Seal the joint between a camera housing's tube and its front frame against dust. Coordinates are from the housing's axis, x across and z up.

Both parts share one outline, with corners at (±50, −60), (±55, −30), (±55, 33) and (±14, 41), rounded to 3, 30, 8 and 40 mm. The tube's wall is 2.5 mm at top and bottom and 6 mm at the sides. Two M4 screws at (±49, −9) clamp the joint; the frame is made for a gap of 1 mm. Through the joint pass lenses, lamps and a 12 mm wiper motor centred at (2, 30).

The housing stands indoors and is opened for service. Every robot has two, which makes 100 a year.

Dust has to be kept out of a flat joint with only two screws, so the gasket must be soft. It is 1 mm EPDM sheet, laser cut, which needs no tool for 100 pieces a year.

The outside follows the shared outline. The opening is 88 × 93 mm with R25 corners. Its top edge lies at z = 37, which clears the wiper motor by 1 mm. At the sides it leaves about 11 mm of rubber, enough to surround the two 4.5 mm screw holes, so the gasket hangs on its own screws during assembly.

The land is 4 mm wide at the middle of the top and along the bottom. Toward the upper corners the outline slopes down while the opening stays level, and there the land shrinks to about 2.5 mm, as wide as the tube's wall at the top. That is what the R25 corners are for: R14 would leave about 0.6 mm, and a strip narrower than the sheet is thick can roll aside or tear. The wiper motor keeps its 1 mm. The land is still narrowest there, so that is the place to test for dust.

CAD program (FreeCAD, mm):

```python
"""Bezel gasket."""

import FreeCAD as App
import Part
from FreeCAD import Vector
from math import sin, tan

CLEAR = {2: 2.4, 3: 3.4, 4: 4.5, 5: 5.5, 6: 6.6, 8: 9}
TUBE_W = 110
TUBE_L = 200
TUBE_BOTTOM = -60
TUBE_TOP = 41
LENS_Z = -9
PORT_PITCH = 98
GASKET_T = 1

SIDES = (1, -1)


def drill(shape, places, d, depth):
    """Holes that go in along -y from the places."""
    return shape.cut([Part.makeCylinder(d / 2, depth, place, Vector(0, -1, 0)) for place in places])


def rounded(width, length, radius, centre):
    x, z = width / 2, length / 2
    corners = [(x, -z), (x, z), (-x, z), (-x, -z)]
    return outline([(centre.x + cx, centre.z + cz, radius) for cx, cz in corners], centre.y)


def outline(corners, y):
    """A closed outline at y through corners (x, z, radius)."""
    points, runs = [Vector(c[0], y, c[1]) for c in corners], []
    for k, (corner, here) in enumerate(zip(corners, points)):
        back = (points[k - 1] - here).normalize()
        ahead = (points[(k + 1) % len(points)] - here).normalize()
        radius, half = corner[2], back.getAngle(ahead) / 2
        middle = (back + ahead).normalize()
        runs.append((here + back * (radius / tan(half)), here + middle * (radius / sin(half) - radius), here + ahead * (radius / tan(half))))
    edges = []
    for before, run in zip(runs[-1:] + runs, runs):
        if (before[-1] - run[0]).Length > 1e-6:
            edges.append(Part.LineSegment(before[-1], run[0]).toShape())
        edges.append(Part.Arc(*run).toShape())
    return Part.Face(Part.Wire(edges))


def mirrored(half):
    return half + [(-x, *rest) for x, *rest in half[::-1]]


def tube_section(y):
    half = TUBE_W / 2
    return outline(mirrored([(half - 5, TUBE_BOTTOM, 3), (half, -30, 30), (half, 33, 8), (14, TUBE_TOP, 40)]), y)


PORTS = [Vector(s * PORT_PITCH / 2, -TUBE_L / 2, LENS_Z) for s in SIDES]

part = tube_section(-TUBE_L / 2).extrude(Vector(0, -GASKET_T, 0))
opening = rounded(PORT_PITCH - 10, TUBE_TOP - TUBE_BOTTOM - 8, 25, Vector(0, -TUBE_L / 2, (TUBE_TOP + TUBE_BOTTOM) / 2))  # corners round enough to leave 2.5 of land under the sloping top
part = part.cut(opening.extrude(Vector(0, -GASKET_T, 0)))
part = drill(part, PORTS, CLEAR[4], GASKET_T)

result = part
Part.show(result)
```
